A servo's lead leaves through the end wall of its plastic case, and this part must guide it, take its pull and keep splashes out. Zero is the wall's outer face at the slot's centre.

The wall is 1.0 mm thick. The slot is 5.0 mm wide and 2.8 mm high, open at the bottom until a flat cover closes it. The lead is three cores of 1.1 mm, side by side. Inside, a circuit board's edge is 2.4 mm from the outer face, and screw bosses stand about 3.7 mm to either side of the centre. Outside there is free space, but the lead gets bent there when the car is serviced.

The part slides onto the lead before soldering. 50,000 a year.

Rubber can seal, grip and bend, so one moulded piece in NBR does all three jobs. The neck in the wall is 5.3 x 3.1 mm. Slot and cover squeeze it by 0.3 mm each way, about a tenth of its height, which closes the gap.

The passage is 3.2 x 1.0 mm, 0.1 mm under the flat lead, so it grips the cores.

Pull is taken by an inner flange, 6.8 mm wide and 0.9 mm thick. It reaches 0.9 mm past the slot at each side, clears the screw bosses and ends 0.5 mm short of the board. The outer flange is 8.6 mm wide and 1.2 mm thick and stops a push inward. Both flanges are only as high as the slot, so the inner one sits flat on the cover. From the outer flange a 3.6 mm nose tapers to 4.7 x 2.6 mm and spreads the bend in the lead.

CAD program (FreeCAD, mm):

```python
"""Grommet."""

import math

import FreeCAD as App
import Part
from FreeCAD import Vector

WALL = 1.0
GROMMET_W, GROMMET_H, GROMMET_R, GROMMET_BLEND = 5.0, 2.8, 0.6, 0.3
FLANGE_W, FLANGE_T, NOSE_L, TIP_W, TIP_H = 8.6, 1.2, 3.6, 4.7, 2.6
INNER_FLANGE_W, INNER_FLANGE_T = 6.8, 0.9
WIRE_D = 1.1
LEAD_GRIP, NECK_SQUEEZE = 0.1, 0.3  # the grommet grips the lead, and slot and cover squeeze its neck


def rounded_rectangle(x, w, h, r):
    y, z = w / 2, h / 2
    d = r * (1 - math.sqrt(0.5))
    edges = [
        Part.LineSegment(Vector(x, -y + r, -z), Vector(x, y - r, -z)),
        Part.Arc(Vector(x, y - r, -z), Vector(x, y - d, -z + d), Vector(x, y, -z + r)),
        Part.LineSegment(Vector(x, y, -z + r), Vector(x, y, z - r)),
        Part.Arc(Vector(x, y, z - r), Vector(x, y - d, z - d), Vector(x, y - r, z)),
        Part.LineSegment(Vector(x, y - r, z), Vector(x, -y + r, z)),
        Part.Arc(Vector(x, -y + r, z), Vector(x, -y + d, z - d), Vector(x, -y, z - r)),
        Part.LineSegment(Vector(x, -y, z - r), Vector(x, -y, -z + r)),
        Part.Arc(Vector(x, -y, -z + r), Vector(x, -y + d, -z + d), Vector(x, -y + r, -z)),
    ]
    return Part.Wire([e.toShape() for e in edges])


def lead_passage(x):
    w, h = 3 * WIRE_D - LEAD_GRIP, WIRE_D - LEAD_GRIP
    r = h / 2
    y = w / 2 - r
    edges = [
        Part.LineSegment(Vector(x, -y, -r), Vector(x, y, -r)),
        Part.Arc(Vector(x, y, -r), Vector(x, y + r, 0), Vector(x, y, r)),
        Part.LineSegment(Vector(x, y, r), Vector(x, -y, r)),
        Part.Arc(Vector(x, -y, r), Vector(x, -y - r, 0), Vector(x, -y, -r)),
    ]
    return Part.Face(Part.Wire([e.toShape() for e in edges]))


def edges_at(shape, x):
    return [e for e in shape.Edges if abs(e.CenterOfMass.x - x) < 1e-4]


flange = Part.Face(rounded_rectangle(0, FLANGE_W, GROMMET_H, GROMMET_R)).extrude(Vector(FLANGE_T, 0, 0))
flange = flange.makeFillet(GROMMET_BLEND, edges_at(flange, FLANGE_T))

nose = Part.makeLoft([
    rounded_rectangle(FLANGE_T - GROMMET_BLEND, GROMMET_W, GROMMET_H, GROMMET_R),
    rounded_rectangle(FLANGE_T + NOSE_L, TIP_W, TIP_H, GROMMET_R),
], True, False)
grommet = flange.fuse(nose)
grommet = grommet.makeFillet(GROMMET_BLEND, edges_at(grommet, FLANGE_T + NOSE_L))

neck_w, neck_h = GROMMET_W + NECK_SQUEEZE, GROMMET_H + NECK_SQUEEZE
neck = Part.makeBox(WALL, neck_w, neck_h, Vector(-WALL, -neck_w / 2, -neck_h / 2))
inner_flange = Part.makeBox(INNER_FLANGE_T, INNER_FLANGE_W, GROMMET_H,
                            Vector(-WALL - INNER_FLANGE_T, -INNER_FLANGE_W / 2, -GROMMET_H / 2))
grommet = grommet.fuse(neck).fuse(inner_flange)

length = FLANGE_T + NOSE_L
result = grommet.cut(lead_passage(-length).extrude(Vector(2 * length, 0, 0)))
Part.show(result)
```
